Datum: the mower's centre line; nose toward −y; z is height above the ground.
- Closes the sealed electronics tub of a robotic mower and carries the roof fittings.
- Tub rim: z 172, x ±157 from y −256 to 226, then narrowing to ±80 at y 326. A 3 mm silicone cord in it stands 0.7 mm proud. Screws are 4.2 mm and stay outside the cord.
- A camera panel, fitted to the lid first, covers the nose from z 187 up.
- Lidar on a 96 mm square casting: underside z 268, centre (0, 193), four screws on a 108 mm circle, 64 x 2 mm O-ring beneath.
- Stop button at y −46: its flange rests at z 265.5 and must stop after 5 mm.
- M20 key switch at (0, −132), seat z 240.
- Roof panel (top panel) on eight 4.2 mm screws from below, seats z 243 to 262. These pierce the lid inside the cord, so each has an O-ring under its head.
- A hatch over the key switch turns on 5 mm stub axles at y −175, z 257.6, and rests at z 264.
- Display, 60 x 26 mm, at y 12 and three 14 mm keys at y 42, in a console at z 278.7; a glued panel and a silicone keypad seal their openings.
- A 4.4 mm joint between roof panel and outer shell needs a dark filling.
- Water jets; 60,000 a year.

The lid has to stay flat on a long seal while holding fittings at many heights. PC-ABS shrinks little and evenly, so it suits a large moulding with a sealing face. The main walls are 3.5 mm.

The body climbs in steps: 186 mm at the nose, under the camera panel, then 208 and 240 mm. Local platforms rise to the lidar at 268 mm and to the stop button at 260.5 mm, where the lid itself ends the 5 mm stroke.

Eighteen ears outside the cord take screws from above. At the nose the camera panel blocks the screwdriver, so four bosses take screws from below. The 3.5 mm flange runs out to these screws' centres in a pad 16 mm wide at each boss. Without the pad, a boss would meet the flange over a neck only 5 mm wide and 3.5 mm thick. Driving a screw at about 1 N m would bend that neck to some 70 MPa, and PC-ABS yields near 55 MPa. The pad brings the stress down to about 7 MPa.

The lidar's O-ring lies in a recess 1.6 mm deep, which squeezes it by a fifth. A thin rim follows the roof panel's outline and fills the joint to the shell, which saves a trim piece.

The model, in FreeCAD:

```python
"""Lid."""

import math
import FreeCAD as App
import Part
from FreeCAD import Vector

SIDES = (-1, 1)
FLANK = App.Placement(Vector(0, 0, 0), App.Rotation(Vector(1, 1, 1), 120))  # x along y, y along z
WALL = 3.5
RIB = 1.8
CORNER_R = 1.8
ROOT_R = 0.9
BOSS, PILOT, CLEAR = 8.4, 3.3, 4.5  # for 4.2 mm thread-forming screws; a pilot hole narrows from its mouth
SMALL_BOSS = 6.4
SMALL_PILOT = 2.3
TINY_BOSS = 5
TINY_PILOT = 1.7
GROMMET_HOLE = 12
LEAD_HOLE = 20
PCB = 1.6


def mirrored(*spots):
    """The spots on +x, each followed by its twin on -x."""
    return [(side * x, *rest) for x, *rest in spots for side in (1, -1)]


def both(*half):
    """A symmetric outline from its corners on +x, listed anticlockwise."""
    return [*half, *[(-x, y, r) for x, y, r in reversed(half) if x]]


def rect(x0, x1, y0, y1, r=0):
    return [(x0, y0, r), (x1, y0, r), (x1, y1, r), (x0, y1, r)]


def around(x, y, w, h, r=0):
    return rect(x - w / 2, x + w / 2, y - h / 2, y + h / 2, r)


def polar(r, count, start=0, x=0, y=0):
    turns = [math.radians(start + 360 * k / count) for k in range(count)]
    return [(x + r * math.cos(t), y + r * math.sin(t)) for t in turns]


ROOF_ROWS = [(-345, 240, 104, 234), (-245, 255, 100, 246), (-145, 268, 94, 254), (-45, 280, 87, 261), (55, 289, 79, 265), (155, 291, 69, 263), (255, 282, 57, 252), (355, 256, 46, 228)]
ROOF_GAUGE, ROOF_CROWN = 150, 0.8
PANEL_PLAN = both((0, -278, 1500), (108, -276, 14), (146, -238, 10), (146, -150, 500), (96, 314, 62), (0, 318, 900))
STRIPE = 4.4  # the dark joint between top panel and shell, filled by the lid's rim
HATCH_Y = -175
HATCH_Z = 257.6
HATCH_PIN = 5
HATCH_X = 61
HATCH_CHEEK = 55
HATCH_RESTS, HATCH_REST_Z = mirrored((40, -100)), 264
STOP_Y = -46
STOP_FLANGE_Z = 265.5
STOP_TRAVEL = 5
STOP_SPRINGS = mirrored((30, STOP_Y))
STOP_MAGNETS = mirrored((13, STOP_Y))
SAFETY_KEY = (0, -132)  # under the hatch
KEY_PLAN, KEY_Z = both((46, -15, 9), (43, 63, 9)), 281
DISPLAY_Y = 12
DISPLAY_W = 60
DISPLAY_L = 26
KEYS, KEY_D = [(x, 42) for x in (-21.5, 0, 21.5)], 14
RAIN_PINS = mirrored((8, 90))
LIDAR_Y = 193
LIDAR_Z = 272
PANEL_SCREWS = mirrored((120, -165, 243), (100, -10, 256), (82, 135, 262), (55, 280, 254))  # x, y, height of the seat
FACE_BACK = -198
FACE_SCREWS, FACE_SEAT_Z = mirrored((102, -236)), 200
SPRING_D = 9
RIM_Z = 172
TUB_PLAN = both((157, -256, 30), (157, 226, 40), (80, 326, 30))
LID_SCREWS = mirrored(*[(165.7, y) for y in (-186, -110, -45, 50, 130)], (165.3, 217), (134.5, 269.5), (98, 316.8), (32, 334.7))
NOSE_SCREWS = mirrored((34, -264.7), (95, -264.7))  # these go in from below
LID_STEPS = (186, 208, 240)  # nose, shoulders, dome
PANEL_BOARD_AT = (0, 25, 266.4)
PANEL_BOARD_HOLES = mirrored((32.5, 28), (32.5, 4))
HALL_BOARD, HALL_REACH = (24, 13), 17  # from its screw to its sensor
HALL_HOLE, HALL_PEG, HALL_PEG_D, HALL_POST = (4 - HALL_BOARD[0] / 2, 0), (8.5, -4.2), 1.9, 2
SEAT_W = 96
SEAT_T = 4
SEAT_SCREWS = polar(54, 4, 45)
O_GROOVE = 1.6


def outline(corners, grow=0.0, z=0.0):
    """A closed wire through anticlockwise corners (x, y, radius), moved outward by grow."""
    points, bends = [Vector(x, y, z) for x, y, _ in corners], []
    for k, (here, corner) in enumerate(zip(points, corners)):
        come, go = (here - points[k - 1]).normalize(), (points[(k + 1) % len(points)] - here).normalize()
        turn = math.atan2(come.cross(go).z, come.dot(go))
        out = Vector(come.y + go.y, -come.x - go.x, 0).normalize()
        tip = here + out * (grow / math.cos(turn / 2))
        r = max(corner[2] + math.copysign(1, turn) * grow, 0.3) if corner[2] else 0
        reach = r * math.tan(abs(turn) / 2)
        bends.append((tip - come * reach, tip - out * math.copysign(r / math.cos(turn / 2) - r, turn), tip + go * reach))
    edges = []
    for (a, b, c), following in zip(bends, bends[1:] + bends[:1]):
        if (a - c).Length > 1e-7:
            edges.append(Part.Arc(a, b, c).toShape())
        edges.append(Part.LineSegment(c, following[0]).toShape())
    return Part.Wire(edges)


def prism(corners, z0, z1, draft=1.0, grow=0.0):
    """The outline at z0, drawn in by the draft on its way to z1."""
    less = abs(z1 - z0) * math.tan(math.radians(draft))
    return Part.makeLoft([outline(corners, grow, z0), outline(corners, grow - less, z1)], True, True)


def pegs(spots, d, z0, z1, draft=0.5):
    """Round posts, or the pins that core holes: d across at z0, drawn in by the draft on their way to z1."""
    h = abs(z1 - z0)
    low, high = d / 2, d / 2 - h * math.tan(math.radians(draft))
    if z1 < z0:
        low, high = high, low
    feet = [Vector(x, y, min(z0, z1)) for x, y, *_ in spots]
    return [Part.makeCone(low, high, h, foot) if draft else Part.makeCylinder(d / 2, h, foot) for foot in feet]


def holes(spots, d, z0, z1):
    return pegs(spots, d, z0, z1, 0)


def rib(a, b, z0, z1, t=RIB + 0.4):
    """A drafted rib from a to b, t thick at its root z0."""
    side = Vector(b[1] - a[1], a[0] - b[0], 0).normalize() * (t / 2)
    return prism([(p[0] + s * side.x, p[1] + s * side.y, 0) for p, s in ((a, 1), (b, 1), (b, -1), (a, -1))], z0, z1, 0.6)


def sharp_edges(part, inside=True):
    """The edges at which two faces meet in an inside corner, or in an outside one."""
    sides = {}
    for face in part.Faces:
        surface = face.Surface
        for edge in face.Edges:
            if edge.Degenerated:
                continue
            middle = (edge.FirstParameter + edge.LastParameter) / 2
            u, v = surface.parameter(edge.valueAt(middle))
            way = edge.tangentAt(middle) * (-1 if edge.Orientation == "Reversed" else 1)
            sides.setdefault(edge.hashCode(), []).append((edge, face.normalAt(u, v), way))
    turns = [(pair[0][0], pair[0][1].cross(pair[1][1]).dot(pair[0][2])) for pair in sides.values() if len(pair) == 2]
    return [edge for edge, turn in turns if (-turn if inside else turn) > 0.4]


def level(edges, *heights):
    """Those of the edges that lie flat at one of these heights."""
    flat = []
    for edge in edges:
        if edge.Degenerated:
            continue
        first, last = edge.FirstParameter, edge.LastParameter
        zs = [edge.valueAt(t).z for t in (first, (first + last) / 2, last)]
        if any(all(abs(at - z) < 0.01 for at in zs) for z in heights):
            flat.append(edge)
    return flat


def bend_radii(inset):
    """The radii on the crests and in the hollows of a body, or of the room that lies one wall inside it."""
    return CORNER_R + WALL - inset, CORNER_R + inset


def shifted(spots, x, y, *_):
    return [(x + u, y + v) for u, v, *_ in spots]


def roof(inset=0.0):
    """All that lies under the roof: a flat strip between two falling facets."""
    sections = []
    for y, top, strip, gauge in ROOF_ROWS:
        crease = Vector(strip, y, top - ROOF_CROWN - inset)
        edge = Vector(240, y, top - (top - gauge) * (240 - strip) / (ROOF_GAUGE - strip) - 9 - inset)
        right = [Part.Arc(crease, Vector(ROOF_GAUGE, y, gauge - inset), edge).toShape(), Part.LineSegment(edge, Vector(240, y, 100)).toShape()]
        middle = Part.Arc(Vector(-strip, y, crease.z), Vector(0, y, top - inset), crease).toShape()
        bottom = Part.LineSegment(Vector(240, y, 100), Vector(-240, y, 100)).toShape()
        left = [e.mirror(Vector(0, 0, 0), Vector(1, 0, 0)) for e in right[::-1]]
        sections.append(Part.Wire([middle, *right, bottom, *left]))
    return Part.makeLoft(sections, True, False, False, 8)


BAY_THREAD = 20
CAMERA_GROMMET = (0, -228, LID_STEPS[0])
LID_GROMMETS = [(x, *CAMERA_GROMMET[1:]) for x in (-30, 76, -76)] + [(0, RAIN_PINS[0][1], LID_STEPS[2])]  # speaker, charging strips, rain pins
CONSOLE_STEP, CONSOLE_Z = STOP_FLANGE_Z - STOP_TRAVEL, KEY_Z - 2.3
STOP_HALLS = [(x + math.copysign(HALL_REACH, x), y, CONSOLE_STEP - WALL - HALL_POST, 180 if x > 0 else 0) for x, y in STOP_MAGNETS]


def hall_places():
    """The origin of each lies at its screw, on the board's underside."""
    return [App.Placement(Vector(x, y, z), App.Rotation(Vector(0, 0, 1), turn) * App.Rotation(Vector(1, 0, 0), 180)) for x, y, z, turn in STOP_HALLS]


def hall_seat(at, down):
    """The boss for a Hall board's screw, and the post with a peg that clocks the board; both reach so far down from it."""
    peg = shifted([HALL_PEG], -HALL_HOLE[0], 0)
    posts = pegs([(0, 0)], TINY_BOSS, 0, -down, -0.6) + pegs(peg, 3.6, 0, -down, -0.6) + pegs(peg, HALL_PEG_D, 0, PCB, 1)
    return [post.transformed(at.toMatrix()) for post in posts]


DOME_PLAN = both((146, FACE_BACK + 5, 3), *PANEL_PLAN[3:6])


def lid_body(inset=0.0):
    nose, shoulder, dome = (z - inset for z in LID_STEPS)
    base, foot, (crest, hollow) = -1.2 - inset, RIM_Z - bool(inset), bend_radii(inset)
    step, console, seat = (z - inset for z in (CONSOLE_STEP, CONSOLE_Z, LIDAR_Z - SEAT_T))
    body = prism(TUB_PLAN, foot, shoulder, 2, base)
    body = body.cut(prism(rect(-200, 200, -300, -170 + inset), nose, 260, -2))
    body = body.makeFillet(hollow, sharp_edges(body))
    body = body.makeFillet(crest, [edge for edge in sharp_edges(body, inside=False) if edge.CenterOfMass.z > foot + 1])
    upper = prism(DOME_PLAN, dome, foot, -0.6, STRIPE - 0.5 - inset).common(prism(TUB_PLAN, foot, dome, 2, base))
    body = body.fuse(upper).removeSplitter()
    body = body.makeFillet(hollow, sharp_edges(body))
    if inset:  # outside, the stripe carries the dome's wall on
        body = body.makeFillet(crest, level(body.Edges, dome))
    body = body.fuse(prism(rect(-53, 53, STOP_Y - 27, 20, 9), step, dome - 1, -1.5, -inset)).removeSplitter()
    body = body.makeFillet(crest, level(body.Edges, step))
    body = body.fuse(prism(KEY_PLAN, console, dome - 1, -1, -0.3 - inset)).removeSplitter()
    body = body.fuse(prism(around(0, LIDAR_Y, SEAT_W - 2, SEAT_W - 2, 6), seat, dome - 1, -1.5, -inset)).removeSplitter()
    body = body.makeFillet(crest, level(body.Edges, console, seat))
    body = body.makeFillet(hollow, sharp_edges(body))
    posts = [post for x, y, z in PANEL_SCREWS for post in pegs([(x, y)], 16 - 2 * inset, z - inset, dome - 1, -1.5)]
    return body.fuse(posts).removeSplitter()


def make_lid():
    dome, seat = LID_STEPS[2], LIDAR_Z - SEAT_T
    board = shifted(PANEL_BOARD_HOLES, *PANEL_BOARD_AT)
    # the rim that shows between top panel and shell
    stripe = prism(PANEL_PLAN, dome, 290, 0.6, STRIPE - 0.5)
    stripe = stripe.cut([prism(PANEL_PLAN, dome, 290, -0.6, 0.7), prism(rect(-200, 200, -320, FACE_BACK + 9), dome - 1, 291, -1)])
    stripe = stripe.common(roof(0.8))

    lid = lid_body().fuse([prism(TUB_PLAN, RIM_Z, RIM_Z + WALL, 2, 5.2), stripe]).removeSplitter()
    for z, radius in ((RIM_Z + WALL, CORNER_R), (dome, ROOT_R)):
        lid = lid.makeFillet(radius, [edge for edge in level(sharp_edges(lid), z) if edge.Length > WALL])
    lid = lid.fuse(pegs(LID_SCREWS, BOSS + 1.6, RIM_Z, RIM_Z + WALL, 2) + pegs(NOSE_SCREWS, BOSS + 0.2, RIM_Z, RIM_Z + 11)).removeSplitter()
    lid = lid.fuse([prism(around(x, y + 3, 16, 6), RIM_Z, RIM_Z + WALL, 2) for x, y in NOSE_SCREWS]).removeSplitter()  # pads that carry the flange out to the nose bosses, against the screws' torque
    lid = lid.cut(lid_body(WALL))
    posts = pegs(FACE_SCREWS, BOSS + 0.3, LID_STEPS[0], FACE_SEAT_Z - 0.05) + pegs(HATCH_RESTS, 4, dome, HATCH_REST_Z)
    posts += pegs(shifted(SEAT_SCREWS, 0, LIDAR_Y), 7.5, seat - WALL, seat - 13) + pegs(board, SMALL_BOSS, CONSOLE_Z - WALL, PANEL_BOARD_AT[2] + PCB)
    posts += [post for at in hall_places() for post in hall_seat(at, HALL_POST + 0.5)] + pegs(STOP_SPRINGS, SPRING_D - 2.6, CONSOLE_STEP, CONSOLE_STEP + 1.4, 5)
    cradles = [prism(around(side * (HATCH_X - 0.2), HATCH_Y, 3.6, 11), dome, HATCH_Z + 1.3, 0.6) for side in SIDES]  # for the hatch's axles; the top panel closes them
    ribs = [rib((-30, HATCH_Y + 1.58), (30, HATCH_Y + 1.58), dome, dome + 6), rib((0, HATCH_Y + 2), (0, HATCH_Y + 12), dome, dome + 5.5)]  # the open hatch leans on these
    lid = lid.fuse(posts + cradles + ribs).removeSplitter()
    notch = rect(HATCH_Y - HATCH_PIN / 2 - 0.15, HATCH_Y + HATCH_PIN / 2 + 0.15, HATCH_Z - HATCH_PIN / 2 - 0.05, HATCH_Z + 9, 2)
    ways = [prism(notch, side * HATCH_CHEEK, side * (HATCH_X + 5), 0).transformed(FLANK.toMatrix()) for side in SIDES] + holes(LID_SCREWS, CLEAR, RIM_Z, RIM_Z + WALL)
    ways += [pin for x, y, z in PANEL_SCREWS for pin in holes([(x, y)], CLEAR, z - WALL, z)] + [pin for x, y, z in LID_GROMMETS for pin in holes([(x, y)], GROMMET_HOLE, z - WALL, z)]
    ways += holes([CAMERA_GROMMET], LEAD_HOLE, LID_STEPS[0] - WALL, LID_STEPS[0]) + holes([SAFETY_KEY], BAY_THREAD + 0.3, dome - WALL, dome)
    ways += holes([(0, LIDAR_Y)], 62, seat - WALL, seat) + holes([(0, LIDAR_Y)], 70, seat - O_GROOVE, seat)
    ways += [prism(around(0, DISPLAY_Y, DISPLAY_W + 1, DISPLAY_L + 1, 1), CONSOLE_Z - WALL, CONSOLE_Z, 0), *holes(KEYS, KEY_D + 0.6, CONSOLE_Z - WALL, CONSOLE_Z)]
    pilots = pegs(NOSE_SCREWS, PILOT, RIM_Z, RIM_Z + 11) + pegs(FACE_SCREWS, PILOT, FACE_SEAT_Z, LID_STEPS[0]) + pegs(shifted(SEAT_SCREWS, 0, LIDAR_Y), SMALL_PILOT, seat, seat - 10.5)
    pilots += pegs(board, SMALL_PILOT, PANEL_BOARD_AT[2], CONSOLE_Z - 1.5) + [pin for x, y, z, _ in STOP_HALLS for pin in pegs([(x, y)], TINY_PILOT + 0.2, z, CONSOLE_STEP)]
    return lid.cut(ways + pilots)


result = make_lid()
Part.show(result)
```
